Three 6 mm motor cables cross the rolling joint of a robot's forearm as a loose coil. The coil tightens and opens by one turn each way, and its centre line moves between 45 and 57 mm radius. This part stands still inside it and guides it. Datum: the front end of a steel tube on the roll axis, z forward.

- It sits on an ABS tube, 40 mm outside, that runs through on the axis and does not turn.
- The cables leave that tube by a window on its 180° side, from z = 4 to 50 mm.
- A bought clamp, 32 x 22 mm, holds them at 300°, its middle at z = 31. It has two M4 screws, 11 mm apart, at z = 21.
- Turning round it: screw heads from 42 mm radius outward, up to z = 8; and a connector from 26 mm radius outward, beyond z = 197.
- Load: the cables' own spring.
- 400 a year.

The tightest coil has its inner side at 45 − 3 = 42 mm radius, so the drum is 82 mm across and leaves it 1 mm. Thick ABS tube turns easily to that size, is kind to cable jackets, and can be solvent-cemented to the ABS tube inside. The bore is 40.3 mm to leave room for the cement.

The turning neighbours set the length. A 46 mm neck passes the screw heads, and the full drum starts at z = 12, 4 mm beyond them. It ends at z = 193, 4 mm short of the connector, with a bevelled edge.

A milled window, 46 mm long, continues the tube's own and runs out at one side of the drum, to let the cables out. The clamp sits on a flat 2 mm deep. Its M4 threads go 14 mm into the thick wall and stay blind, so no screw reaches the inner tube.

The part in CadQuery (millimetres):

```python
"""Coil mandrel, with z forward on the roll axis. The datum, the steel tube's front end, is at z = 110 here."""

import math
import cadquery as cq

PITCH = 0.7  # M4
TAP_DRILL = 3.3
DRILL_POINT = 140
J4_TUBE_FRONT = 110
COIL_START_ANGLE = -60
COIL_CLAMP, COIL_CLAMP_SEAT, COIL_CLAMP_Z = (32, 22, 12), 39, 141
COIL_CLAMP_BOLTS = [(-5.5, 131), (5.5, 131)]  # (y, z) before the turn to the coil's start
BOLT_D = 4
STEM_D = 40
CEMENT_GAP = 0.3
DRUM_D = 82
DRUM_Z = (122, 303)
DRUM_NECK_D, WINDOW_Z = 46, (114, 160)
WINDOW_WIDTH, WINDOW_Y, WINDOW_FLOOR = 62, -20, 4
POCKET_CORNER = 7
OVERCUT = 1
BORE_D = STEM_D + CEMENT_GAP

# The turned drum, with its neck and bore
mandrel = (
    cq.Workplane("XZ")
    .polyline([
        (DRUM_NECK_D / 2, J4_TUBE_FRONT),
        (DRUM_NECK_D / 2, DRUM_Z[0]),
        (DRUM_D / 2 - 1, DRUM_Z[0]),
        (DRUM_D / 2, DRUM_Z[0] + 1),
        (DRUM_D / 2, DRUM_Z[1] - 3),
        (DRUM_D / 2 - 3, DRUM_Z[1]),
        (BORE_D / 2 + 1, DRUM_Z[1]),
        (BORE_D / 2, DRUM_Z[1] - 1),
        (BORE_D / 2, J4_TUBE_FRONT),
    ])
    .close()
    .revolve(360, (0, 0, 0), (0, 1, 0))
)

# the cables' way out
stem_window = (
    cq.Workplane("YZ", origin=(-WINDOW_FLOOR, WINDOW_Y, sum(WINDOW_Z) / 2))
    .rect(WINDOW_WIDTH, WINDOW_Z[1] - WINDOW_Z[0])
    .extrude(-(DRUM_D / 2 - WINDOW_FLOOR + OVERCUT))
    .edges("|X")
    .fillet(POCKET_CORNER)
)
mandrel = mandrel.cut(stem_window)

# The flat under the coil clamp
drum_flat = (
    cq.Workplane("YZ", origin=(COIL_CLAMP_SEAT, 0, COIL_CLAMP_Z - 2))
    .rect(COIL_CLAMP[1] + 20, COIL_CLAMP[0] + 10)
    .extrude(DRUM_D / 2 - COIL_CLAMP_SEAT + OVERCUT)
    .edges("|X")
    .fillet(POCKET_CORNER)
    .rotate((0, 0, 0), (0, 0, 1), COIL_START_ANGLE)
)
mandrel = mandrel.cut(drum_flat)

# The clamp's tapped holes, with the core drill's end below the thread
thread_floor = COIL_CLAMP_SEAT - 14
drill_end = thread_floor - 2 * PITCH
drill_tip = drill_end - TAP_DRILL / 2 / math.tan(math.radians(DRILL_POINT / 2))
drum_hole = (
    cq.Workplane("XY")
    .polyline([
        (COIL_CLAMP_SEAT, 0),
        (COIL_CLAMP_SEAT, BOLT_D / 2),
        (thread_floor, BOLT_D / 2),
        (thread_floor, TAP_DRILL / 2),
        (drill_end, TAP_DRILL / 2),
        (drill_tip, 0),
    ])
    .close()
    .revolve(360, (0, 0, 0), (1, 0, 0))
)
for y, z in COIL_CLAMP_BOLTS:
    mandrel = mandrel.cut(
        drum_hole.translate((0, y, z)).rotate((0, 0, 0), (0, 0, 1), COIL_START_ANGLE)
    )

result = mandrel
```
